A crop drone lands on two long runners, each joined to a front and a rear leg.

- Leg joints: blocks 24 mm long, bored 20.1, at 185 mm either side of the runner's middle. They are bonded on, and an M4 bolt crosses each one horizontally.
- The blocks reach 12 mm below the runner's axis.
- Rubber caps, 28 mm outside, push over both ends. They grip 42 mm of a 20 mm round end and add 6 mm to the length.
- Length with caps: at most 1,000 mm, for the van.
- Each leg brings 160 N at rest and about 740 N in a hard touchdown on level ground.
- Grass, mud, stones and spray residue.

100 a year.

The caps stand 14 mm below the axis and the blocks 12, so an unloaded runner rests on its rubber ends. A load of about 30 N at each leg bends a 20 x 1 mm tube by those 2 mm, and the blocks then meet the ground. On level ground the tube never sees the full landing load; its stress stays near 30 x 222 / 270 mm³ = 25 MPa.

That lets me keep the wall at 1 mm and the runner at 150 g. A stone under one end is the bad case. At rest it gives roughly 150 MPa, which 7075-T6 takes, but a hard touchdown there would bend the runner for good. I accept that, since it is a plain tube and simple to make again; its two bonded blocks are replaced with it.

It is sawn 898 long, 910 with its caps, then cross-drilled 4.5 mm at the two joints. It is painted only after the blocks are bonded on, with these masked: their bores leave 0.05 mm all round the bare tube for the adhesive, and paint would fill that. The bolt holes lie level with the axis, where upward bending hardly stresses the wall.

The part in build123d (millimetres):

```python
"""Landing runner, drawn along z from one sawn end at z = 0; its middle is at z = 449, and the bolts run along x, which is level in use."""

from build123d import *

M4_CLEAR = 4.5
LEG_D = 20
HOOP_Y = 185
SKID_L = 898
SKID_WALL = 1


def tube(d, wall, length):
    with BuildPart() as part:
        with BuildSketch():
            Circle(d / 2)
            Circle(d / 2 - wall, mode=Mode.SUBTRACT)
        extrude(amount=length)
    return part.part


with BuildPart() as skid:
    add(tube(LEG_D, SKID_WALL, SKID_L))
    with Locations(*[(0, 0, SKID_L / 2 + side * HOOP_Y) for side in (-1, 1)]):
        Cylinder(M4_CLEAR / 2, 2 * LEG_D, rotation=(0, 90, 0), mode=Mode.SUBTRACT)

result = skid.part
```
